Hands that carry this ROV come close to its two upright thrusters, so each needs a duct that also keeps a 12 mm finger, coming from above, off the blades. Measured down from the deck's top face, where the mouth should end, a 100 mm propeller has its hub from 14 to 44 mm and blades from about 19 to 39; the shaft's end and nut, 9 mm across, reach up to 4. Three carrier arms, 120° apart, one of them pointing straight away from the side plate that carries the thruster, end at 52 mm radius in pads 8 mm wide and 10 long, centred at 50, with 2.3 mm pilot holes on their axes. The deck's hole is 120 mm. The duct takes up to about 60 N of thrust, both ways, in sea water; 60 a year.

Bore, guard and vanes come out as one piece when the duct is printed in PA12 powder. A mould for 60 a year would never pay.

The bore is 102.6 mm, 1.3 clear of the propeller, and flares at a rounded mouth. Outside, the duct swells to 113 mm at mid-length, which leaves at least 3.5 to the deck. It is 55 mm long, so it covers the arm pads. These enter flat seats cut to 52 mm radius, and screws hold them from outside, with their heads on small flats.

Six vanes, 2 mm thick and 10 deep, carry four rings with gaps of 6.6 mm. The outermost gap narrows to 7 at the wall. The rings are only 1.2 mm thick and 5 high, to block little flow. The hub ring is open, 24 mm wide, because the shaft's end and nut turn inside it. A finger there can touch the nut and hub, but not a blade.

The model, in build123d:

```python
"""Guarded duct. Its mouth is at z = 0, the deck's top face, and z runs down from there; +x points to the side plate."""

from build123d import *

DUCT_L, DUCT_D, DUCT_BELLY, DUCT_BORE, DUCT_LIP, DUCT_THROAT = 55, 111, 113, 102.6, 1.5, 16
VANES, VANE_T, VANE_TURN, VANE_Z, GUARD_D, GUARD_BORE = 6, 2, 15, (2, 12), 28, 24
GUARD_RINGS, GUARD_PITCH, GUARD_RING_T, GUARD_RING_H = 4, 7.8, 1.2, 5  # keep fingers out of the vertical ducts, which lie under the handles
ARMS = 3
ARM_W = 10
ARM_R = 52
ARM_Z = 50
ARM_BOSS = 8
ARM_TURN = 60  # from +x, so no duct screw points at the side plate that carries the thruster
DOWN, UP = (Align.CENTER, Align.CENTER, Align.MAX), (Align.CENTER, Align.CENTER, Align.MIN)


def frame(origin, z_dir, x_dir=None):
    return Plane(origin, x_dir=x_dir, z_dir=z_dir).location


def bore(d, depth):
    Cylinder(d / 2, depth, align=DOWN, mode=Mode.SUBTRACT)


DUCT_SEAT_R = DUCT_D / 2 - 0.8
DUCT_SCREWS = [Rot(0, 0, ARM_TURN + 360 * i / ARMS) * frame((DUCT_SEAT_R, 0, ARM_Z), (1, 0, 0), (0, 0, 1)) for i in range(ARMS)]


def make_duct():
    mouth, outside, throat = DUCT_D / 2 - DUCT_LIP, DUCT_D / 2, DUCT_BORE / 2
    with BuildPart() as duct:
        with BuildSketch(Plane.XZ):
            with BuildLine():
                ThreePointArc((mouth, DUCT_LIP / 2), (mouth + DUCT_LIP / 2, 0), (outside, DUCT_LIP / 2))
                ThreePointArc((outside, DUCT_LIP / 2), (DUCT_BELLY / 2, DUCT_L / 2), (outside - 0.5, DUCT_L))
                Polyline((outside - 0.5, DUCT_L), (throat + 1, DUCT_L), (throat, DUCT_L - 2), (throat, DUCT_THROAT))
                TangentArc((throat, DUCT_THROAT), (mouth, DUCT_LIP / 2), tangent=(0, -1))
            make_face()
        revolve(axis=Axis.Z)
        with BuildSketch(Plane.XY.offset(VANE_Z[0])):
            Circle(GUARD_D / 2)
            with PolarLocations(0, VANES, VANE_TURN):
                Rectangle(outside - DUCT_LIP / 2, VANE_T, align=(Align.MIN, Align.CENTER))
            Circle(GUARD_BORE / 2, mode=Mode.SUBTRACT)
        extrude(amount=VANE_Z[1] - VANE_Z[0])
        with PolarLocations(0, ARMS, ARM_TURN):  # seats for the carrier's arms
            with Locations((0, 0, ARM_Z - ARM_W / 2)):
                Box(ARM_R, ARM_BOSS + 0.4, ARM_W + 1, align=(Align.MIN, Align.CENTER, Align.MIN), mode=Mode.SUBTRACT)
        with Locations(*DUCT_SCREWS):
            bore(3.2, 5)
            Cylinder(3.2, 3, align=UP, mode=Mode.SUBTRACT)
    return duct.part


with BuildPart() as duct:
    add(make_duct())
    with BuildSketch(Plane.XY.offset(VANE_Z[0])):
        for i in range(GUARD_RINGS, 0, -1):
            Circle(GUARD_D / 2 + i * GUARD_PITCH)
            Circle(GUARD_D / 2 + i * GUARD_PITCH - GUARD_RING_T, mode=Mode.SUBTRACT)
    extrude(amount=GUARD_RING_H)

result = duct.part
```
